A transceiver plug is held in its cage by two spring flaps. This piece, drawn back 2.4 mm by a pull tab, must lift both flaps flush with the plug's sides at x ±9.175. Datum: plug tip y 0, seam z 0.

- Shoulder slots: y 29.2 to 33.8, 1.6 high, 1.55 deep, centred on z 0. The shoulders' outer edges at y 33.8 are bevelled 0.3, and a lifted flap rides off over them.
- Flap pockets: y 33.8 to 43.5, 4.2 high, 1.55 deep.
- Side grooves behind them: 0.6 deep, 4.2 high, sloping open from y 51.4 to z 4.4 at y 53.7, and open over the top from y 63.
- Channel across the top: y 63 to 71.2, z 5.6 to 6.5. Its walls are the stops.
- Return springs: 2 diameter, front ends at x ±6.85, y 56, z 0.9; up to 4.3 N each. Their pockets are open to the side grooves at y 55.2 to 58.8, z -0.2 to 2, and reach in to x ±5.75.
- Plastic tab roots: x 7.1 to 9.3 each side, y 75.6 to 83.2, z -1.5 to 6.
- Tab pull 90 N, acting at z 5.35.

100,000 are needed a year.

Grooves only 0.6 mm deep leave room for strip, not for a casting. One stamping in 0.4 mm stainless steel 304 joins two arms by a bridge over the top.

- The bridge is 5.8 mm wide, so it travels 2.4 mm in its 8.2 mm channel.
- Each ramp rises 1.05 mm over that stroke, at 24°, to a crest that is all but flush with the plug's side once fitted. It is 1.2 mm high and passes the shoulder slot.
- A lug is cut from each arm and bent in as the spring's seat. At 4.3 N its bend sees 4.3 x 2.1 / (1.8 x 0.4² / 6) = 190 MPa. The arm is taller there to make up for the window.
- Each arm has a slight bend at y 61 that toes its free tip in by 1.5 mm. Straight arms would splay out of their grooves and could catch on the cage: the spring's 4.3 x 2.1 = 9 N mm on the lug turns each arm outwards by 9 x 12 x (4.1/3.3 + 4.2/6.1) / (193,000 x 0.4³) = 0.017 rad, or 0.46 mm at the crest, some 27 mm ahead. The program draws the arms free, as they are stamped. Fitted, the pocket's floor holds each all but straight, with the crest some 0.1 mm short of flush, which the shoulder's 0.3 mm bevel takes up.
- The tails step inward into the tab's roots, with two 2.2 mm holes each for the plastic to run through. Where they step in by 0.775 mm, pull and bending reach at most 45 x (1/1.92 + 2.95/1.54 + 0.775/0.128) = 380 MPa, so the strip is quarter-hard.

The part in CadQuery (millimetres):

```python
"""Slider. Two arms on a bridge. Drawn back, the crest near each tip lifts a flap of the cage off its shoulder."""

import math

import cadquery as cq

HALF_W = 18.35 / 2
STOP_Y = 4.2
LATCH_Y = STOP_Y + 29.6
LENGTH = 72.4
HUMP_Z = 6.5
DECK_Z = 5.6
PLAY = 0.1
STROKE, STRIP, BEND_R, CORNER_R, SLIDE_GAP = 2.4, 0.4, 0.4, 0.2, 0.2
ARM_X, CREST_X, DIP_X, TAIL_X = HALF_W - 0.25, HALF_W - STRIP / 2, HALF_W - 1.25, 8.15  # middle of the strip
TIP_Y, RAMP_Y, RAMP_END, RAMP_H, ARM_H = 29.6, LATCH_Y + SLIDE_GAP, 34.5, 1.2, 3.8  # the ramp rises over the whole stroke, at 24 degrees
BRIDGE_Y, BRIDGE_END, BRIDGE_Z = 63, 68.8, DECK_Z + SLIDE_GAP
TAIL_END, TAIL_Z, TAIL_R, KEY_D, KEYS = 82.4, 4.8, 0.55, 2.2, [(77.4, 2.4), (80.4, 2.4)]
LUG_Y, LUG_H, LUG_X, LUG_CUT, RELIEF = 56, 1.8, 6.2, 3.6, 0.5
LUG_ROOT, HAUNCH = LUG_Y - STRIP - BEND_R, [(53.9, 4.2), (51.6, ARM_H / 2)]  # the arm is taller where the lug is cut from it
SPRING_Z = 0.9
TOE_Y, TOE_FREE = 61, 1.5  # each arm is toed in, so that its spring's push on the lug can't splay it out of the groove
ARM_PLAN = [(DIP_X, TIP_Y), (CREST_X, 30.7), (CREST_X, RAMP_Y - STROKE), (DIP_X, RAMP_Y), (DIP_X, 38.5), (ARM_X, 40.2),
            (ARM_X, TOE_Y), (ARM_X, 73.5), (TAIL_X, 74.8), (TAIL_X, TAIL_END)]
ARM_SIDE = [(BRIDGE_Y, BRIDGE_Z - BEND_R), (BRIDGE_Y, HAUNCH[0][1]), *HAUNCH, (RAMP_END, ARM_H / 2), (RAMP_END, RAMP_H / 2),
            (TIP_Y, RAMP_H / 2), (TIP_Y, -RAMP_H / 2), (RAMP_END, -RAMP_H / 2), (RAMP_END, -ARM_H / 2), (BRIDGE_END, -ARM_H / 2),
            (LENGTH, 0), (TAIL_END, 0), (TAIL_END, TAIL_Z), (BRIDGE_END, TAIL_Z), (BRIDGE_END, BRIDGE_Z - BEND_R)]


def both_sides(half):
    return half + [(-x, y) for x, y in reversed(half)]


def toed(corners):
    """Corners of the arm as it is before fitting: all that lies ahead of the bend at TOE_Y is turned inwards."""
    sin = TOE_FREE / (TOE_Y - TIP_Y)
    cos = math.sqrt(1 - sin**2)
    return [
        (ARM_X + (x - ARM_X) * cos + (y - TOE_Y) * sin, TOE_Y + (y - TOE_Y) * cos - (x - ARM_X) * sin) if y < TOE_Y else (x, y)
        for x, y in corners
    ]


def bent_strip(workplane, corners, thickness, radius):
    """The edge view of a strip whose middle runs through the corners, with bends of that inner radius."""
    points = [cq.Vector(x, y) for x, y in corners]
    runs = [(b - a).normalized() for a, b in zip(points, points[1:])]
    offsets = [cq.Vector(-d.y, d.x) * (thickness / 2) for d in runs]

    left, right = [points[0] + offsets[0]], [points[0] - offsets[0]]
    for i, corner in enumerate(points[1:-1]):
        setback = (radius + thickness / 2) * math.tan(runs[i].getAngle(runs[i + 1]) / 2)
        start, end = corner - runs[i] * setback, corner + runs[i + 1] * setback
        left += [start + offsets[i], end + offsets[i + 1]]
        right += [start - offsets[i], end - offsets[i + 1]]
    left.append(points[-1] + offsets[-1])
    right.append(points[-1] - offsets[-1])

    edge = workplane.moveTo(right[0].x, right[0].y)
    for row in (left, right[::-1]):
        edge = edge.lineTo(row[0].x, row[0].y)
        for start, end in zip(row[1:-1:2], row[2:-1:2]):
            edge = edge.lineTo(start.x, start.y).tangentArcPoint((end.x, end.y), relative=False)
        edge = edge.lineTo(row[-1].x, row[-1].y)
    return edge.close()


side = (
    cq.Workplane("YZ")
    .polyline(ARM_SIDE)
    .close()
    .extrude(2 * HALF_W)
    .edges("|X")
    .filter(lambda e: e.Center().z < TAIL_Z - PLAY or e.Center().y > LENGTH)
    .fillet(CORNER_R)
    .edges("|X")
    .edges(cq.selectors.NearestToPointSelector((HALF_W, BRIDGE_END, TAIL_Z)))
    .fillet(TAIL_R)  # the tab's whole pull goes round this corner into the bridge
)
# window round the lug
window = (
    cq.Workplane("YZ")
    .center(LUG_ROOT + (LUG_CUT - RELIEF) / 2, SPRING_Z)
    .rect(LUG_CUT + RELIEF, LUG_H + 2 * RELIEF)
    .extrude(2 * HALF_W)
    .edges("|X")
    .fillet(CORNER_R)
)
# the tab's plastic runs through these
keys = cq.Workplane("YZ").pushPoints(KEYS).circle(KEY_D / 2).extrude(2 * HALF_W)
side = side.cut(window).cut(keys)

arm = bent_strip(cq.Workplane("XY"), toed(ARM_PLAN), STRIP, BEND_R).extrude(HUMP_Z, both=True).intersect(side)

lug_plan = [(ARM_X, LUG_ROOT - 1), (ARM_X, LUG_Y - STRIP / 2), (LUG_X, LUG_Y - STRIP / 2)]
lug = bent_strip(cq.Workplane("XY", origin=(0, 0, SPRING_Z)), toed(lug_plan), STRIP, BEND_R).extrude(LUG_H / 2, both=True)

bridge = bent_strip(
    cq.Workplane("XZ", origin=(0, BRIDGE_END, 0)),
    both_sides([(ARM_X, TAIL_Z), (ARM_X, BRIDGE_Z + STRIP / 2)]),
    STRIP,
    BEND_R,
).extrude(BRIDGE_END - BRIDGE_Y)

result = arm.union(lug).mirror("YZ", union=True).union(bridge)
```
